The rotor of a small servo motor needs a ring at its rear end. It closes the laminated core, gives the magnets a face to be set against, and offers metal that can be cut away when the rotor is balanced.

From the core's rear face backward, the shaft has a seat of 14.05 mm diameter and 3.5 mm length. The core is 23.2 mm across and the magnets on it reach 28.4 mm. The ring turns inside a bore of 30 mm and must keep at least 0.4 mm clear of it. Speed goes up to 10,000 rpm, and the rotor gets warm, about 120 °C. The ring must not carry flux from one magnet to the next. It stays on by itself, with nothing behind it. 15,000 a year.

Steel would short the magnets' ends, and aluminium gives little weight for each cut. Brass is non-magnetic, heavy and quick to machine, so the ring is turned from C360 tube.

The outside is 28 mm. That backs the magnets over nearly their whole thickness and leaves 1 mm to the 30 mm bore, more than the 0.4 mm required. With a width of 2.5 mm it stays within the shaft's 3.5 mm seat and weighs π/4 x (28² - 14²) x 2.5 mm³ x 8.5 g/cm³ = 9.8 g. A flat-bottomed 3 mm hole, milled 2 mm deep near the rim, takes out about 0.12 g, so there is metal for several corrections. A twist drill won't do at that depth: its point reaches 0.9 mm further and would come through the ring into the magnets or the core.

The bore is 14.0 mm, 0.05 mm under the seat, and this press fit is all that holds it. A 0.4 mm chamfer at both edges of the bore lets it start straight, whichever way round it is picked up.

The part in CadQuery (millimetres):

```python
"""Rear balance ring."""

import cadquery as cq

LEAD_IN = 0.4  # chamfer at the mouth of a seat
CORE_SEAT_D = 14
BALANCE_D, BALANCE_T = 28, 2.5
bore = CORE_SEAT_D
outside = BALANCE_D
width = BALANCE_T
inner_edge = LEAD_IN

ring = (
    cq.Workplane("XY")
    .circle(outside / 2)
    .circle(bore / 2)
    .extrude(width)
    .edges("%CIRCLE")
    .edges(cq.selectors.RadiusNthSelector(0))
    .chamfer(inner_edge)
)

result = ring
```
